- Guards a toothed belt on the flat side of a robot's wrist fork, beside a welding torch.
- Datum: the wrist axis on that side face. The motor's axis is 257 mm back along the fork and 13 mm up.
- Round the wrist axis lies a reducer flange, 96 mm across and 8 mm high.
- Round the motor's axis lies a plate, 100 mm along the fork and 66 mm high. It shifts by 1.5 mm either way to tension the belt.
- Pulleys are 43 mm across. With their end screws they stand 36 mm off the face.
- A cable socket 17 mm across sits on the face, 350 mm back from the datum, and must stay free.
- Fingers and spatter must be kept out. The cover comes off to set the belt.
- 12 a year.

The cover only has to enclose the drive and come off easily, and a dozen a year suit printing. ASA is used, printed on its back, so the open side faces up and the cavity needs no support.

The outline wraps what lies beneath. A 53 mm radius round the wrist axis leaves 2 mm to the reducer's flange inside the 3 mm wall. Two 20 mm corners take in the motor's plate at the other end. The cover stops 328 mm back from the datum, short of the socket.

It is 40 mm high, so its roof is 1 mm above the pulley screws. That is tight, and those screws must be fully seated. The upper edges slope in.

Four M4 screws sit in solid 17 mm bosses, sunk until 8 mm of plastic is left under each head. The upper boss at the motor's end has a flat 1 mm deep on the side toward the motor's plate. Slid fully back, the plate would run 0.15 mm into a round boss; the flat leaves 0.85 mm.

The model, in build123d:

```python
"""Belt cover. The origin lies on the fork's side face, 465 mm back from the wrist axis: x runs toward that axis, y up and z into the fork, so the roof is at z = -40."""

import math
from collections import namedtuple
from build123d import *

CLEARANCE = {3: 3.4, 4: 4.5, 5: 5.5, 6: 6.6, 8: 9, 10: 11, 12: 13.5, 16: 17.5, 20: 22, 24: 25}
COUNTERBORE = {4: 8, 5: 10, 6: 11, 8: 15, 10: 20, 12: 20, 16: 26}
FOREARM_L = 1100
CAP_WALL = 3
TUBE_X = (142, 635)
FORK_L = FOREARM_L - TUBE_X[1]
BELT_COVER_X, BELT_COVER_H = 157, 40
BELT_COVER_PLAN = [(FORK_L, 0, 53), (BELT_COVER_X, 35, 20), (BELT_COVER_X, -30, 20)]
Z = Vector(0, 0, 1)
ON_FLOOR = (Align.CENTER, Align.CENTER, Align.MIN)
CUT = Mode.SUBTRACT


def point(place, *at):
    return (place * Pos(Vector(*at))).position


def heading(place, way=Z):
    return point(place, way) - place.position


def polar(radius, degrees):
    return radius * math.cos(math.radians(degrees)), radius * math.sin(math.radians(degrees))


def closed(runs):
    """A face from single points and three-point arcs, joined by straight lines."""
    edges = []
    for run, following in zip(runs, runs[1:] + runs[:1]):
        edges += [Edge.make_three_point_arc(*run)] if len(run) == 3 else []
        edges += [Edge.make_line(run[-1], following[0])] if (run[-1] - following[0]).length > 1e-6 else []
    face = Face(Wire(edges))
    return face if face.normal_at().Z > 0 else -face


def hull(circles, inset=0):
    """The face that a band encloses round circles (x, y, radius), listed anticlockwise."""
    leave = [math.degrees(math.atan2(b[1] - a[1], b[0] - a[0]) - math.acos((a[2] - b[2]) / math.dist(a[:2], b[:2])))
             for a, b in zip(circles, circles[1:] + circles[:1])]
    return closed([[Vector(x, y) + Vector(*polar(r - inset, leave[k - 1] + (leave[k] - leave[k - 1]) % 360 * f)) for f in (0, 0.5, 1)]
                   for k, (x, y, r) in enumerate(circles)])


def slab(face, z0, z1, at=Location(), mode=Mode.ADD):
    extrude(at * Pos(0, 0, z0) * face, amount=z1 - z0, dir=heading(at), mode=mode)


def rod(d, z0, z1, at=Location(), mode=Mode.ADD):
    slab(Face(Wire.make_circle(d / 2)), z0, z1, at, mode)


def tapered(circles, stations, at=Location(), mode=Mode.ADD):
    """Lofts a hull through stations (z, inset)."""
    loft([at * Pos(0, 0, z) * hull(circles, inset) for z, inset in stations], ruled=True, mode=mode)


class Holes(namedtuple("Holes", "points d depth way thread screw sink reamed sink_d", defaults=(-Z, 0, 0, 0, False, 0))):
    """Like holes: their mouths, drill, depth and direction; the depth of a thread or counterbore, and the screw that it is for."""

    def at(self, place):
        return self._replace(points=[point(place, p) for p in self.points], way=heading(place, self.way))


def clear(points, screw, depth, way=-Z, sink=0, sink_d=0):
    return Holes(points, CLEARANCE[screw], depth, way, screw=screw, sink=sink, sink_d=sink_d or COUNTERBORE.get(screw))


def drill(*patterns):
    for holes in patterns:
        cuts = [(holes.d, holes.depth)] * (holes.depth > holes.thread) + [(holes.screw, holes.thread), (holes.sink_d, holes.sink)]
        with Locations(*[Plane(p, z_dir=holes.way) for p in holes.points]):
            for d, depth in cuts:
                if depth:
                    Cylinder(d / 2, depth, align=ON_FLOOR, mode=CUT)


BELT_COVER_HOLES = clear([Vector(x, z, -BELT_COVER_H) for x, zs in ((BELT_COVER_X - 9, (-28, 32)), (FORK_L - 65, (-43, 44))) for z in zs],
                         4, BELT_COVER_H, Z, BELT_COVER_H - 8)

with BuildPart() as cover:
    tapered(BELT_COVER_PLAN, [(0, 0), (14 - BELT_COVER_H, 1), (5 - BELT_COVER_H, 5), (-BELT_COVER_H, 10)])
    with BuildPart(mode=CUT):
        tapered(BELT_COVER_PLAN, [(0, CAP_WALL), (15 - BELT_COVER_H, 1 + CAP_WALL), (7 - BELT_COVER_H, 4.5 + CAP_WALL), (CAP_WALL - BELT_COVER_H, 12)])
        for p in BELT_COVER_HOLES.points:
            rod(17, -BELT_COVER_H, 0, Pos(p.X, p.Y), CUT)
        upper = BELT_COVER_HOLES.points[1]
        with Locations((upper.X + 8.5, upper.Y, CAP_WALL - BELT_COVER_H)):  # a flat 1 deep on this boss clears the motor's plate
            Box(2, 10, BELT_COVER_H - CAP_WALL, align=ON_FLOOR)
    drill(BELT_COVER_HOLES)

result = cover.part
```
